We need the long middle body of a closed servo motor, 268 mm between its end pieces. It grips the stator, carries its heat away and lines up both bearings. z = 0 is the rear end.

The stator is a steel stack, 100 ±0.05 mm across and 200 long, with its front end at z = 228.7. It reacts 34 N m and gives off most of 300 W; the body reaches 124 °C. The rear end piece has a 99.74 mm spigot, the front one 98.94 mm, each 6 long with a 1.5 mm O-ring.

Four M5 tie bolts run the full length at (±31.8, ±50.7), and a 5 mm dowel enters each end at (50.7, 31.8). Mounting threads, 3/8 inch on a 149.23 circle at 45°, must stay open behind the front piece. Keep inside 127 mm square. Yearly need: 1,200.

The section can be the same from end to end, so I extrude it in 6063-T6, which conducts heat well and needs no draft. It is a 114.3 mm square whose corners are recessed to a 76.2 mm flat, clear of the mounting threads. Eight 5.5 mm passages come with the extrusion: four for the bolts, and four more of which one takes the dowels. Each flat has two pairs of shallow grooves.

One boring set-up from one end makes both registers and the stator's seat, so they are in line. The seat is 99.8 mm, at least 0.14 smaller than the stack. Heat takes about 100 × 11.5e-6 × 104 K = 0.12 mm of that, so it still grips. Warmed to 180 °C for assembly, the bore opens by about 0.37 mm and drops over the stack.

The front bore is 99 mm, which leaves a 0.4 mm shoulder to stop the stack. Between the stator and the bolt passages 7.2 mm of metal is left. Both mouths have a 0.5 mm lead-in for the O-rings.

The part in CadQuery (millimetres):

```python
"""Housing."""

import cadquery as cq

FLANGE_T = 12.7
LEAD = 0.5  # lead-in of bores, seats and spigots
BODY = 114.3
FLAT = 76.2
RECESS_R = 9.5
EDGE_R = 0.5
GROOVES = (21.4, 29.2)  # from the middle of a flat
GROOVE_W, GROOVE_DEEP = 2.2, 1
HOUSING_L = 268
SEAM_X = -FLANGE_T - HOUSING_L
FRONT_BORE, STATOR_BORE = 99, 99.8  # shrunk over the stator at 180 C, and still tight when the motor is hot
PASSAGE_D, PASSAGE_A, PASSAGE_B = 5.5, 31.8, 50.7  # the bolts' threads pass outside the 114.27 mm pilot on the front piece's face
TIE_HOLES = [(i * PASSAGE_A, j * PASSAGE_B) for i in (1, -1) for j in (1, -1)]
SPARE_HOLES = [(y, x) for x, y in TIE_HOLES]
STACK_X = -52


def outline(length):
    """The square frame with a recess at each corner, through which the mounting bolts are reached."""
    wide = cq.Workplane("XY").rect(BODY, FLAT).extrude(length).edges("|Z").fillet(EDGE_R)
    tall = cq.Workplane("XY").rect(FLAT, BODY).extrude(length).edges("|Z").fillet(EDGE_R)
    reach = FLAT / 2 + 1
    recesses = cq.selectors.BoxSelector((-reach, -reach, 1), (reach, reach, length - 1))
    return wide.union(tall).edges("|Z").edges(recesses).fillet(RECESS_R)


def housing_profile(length):
    """The extruded section."""
    groove_x = BODY / 2 + GROOVE_W / 2 - GROOVE_DEEP
    sides = [(i * groove_x, j * y) for i in (1, -1) for j in (1, -1) for y in GROOVES]
    grooves = cq.Workplane("XY").pushPoints(sides + [(y, x) for x, y in sides]).circle(GROOVE_W / 2).extrude(length)
    passages = cq.Workplane("XY").pushPoints(TIE_HOLES + SPARE_HOLES).circle(PASSAGE_D / 2).extrude(length)
    return outline(length).cut(grooves).cut(passages)


shoulder = STACK_X - SEAM_X
# the stator's seat ends in a shoulder; both mouths lead the O-rings in
bore = (
    cq.Workplane("XZ")
    .polyline([
        (0, 0),
        (STATOR_BORE / 2 + LEAD, 0),
        (STATOR_BORE / 2, LEAD),
        (STATOR_BORE / 2, shoulder),
        (FRONT_BORE / 2, shoulder),
        (FRONT_BORE / 2, HOUSING_L - LEAD),
        (FRONT_BORE / 2 + LEAD, HOUSING_L),
        (0, HOUSING_L),
    ])
    .close()
    .revolve(360, (0, 0, 0), (0, 1, 0))
)

result = housing_profile(HOUSING_L).cut(bore)
```
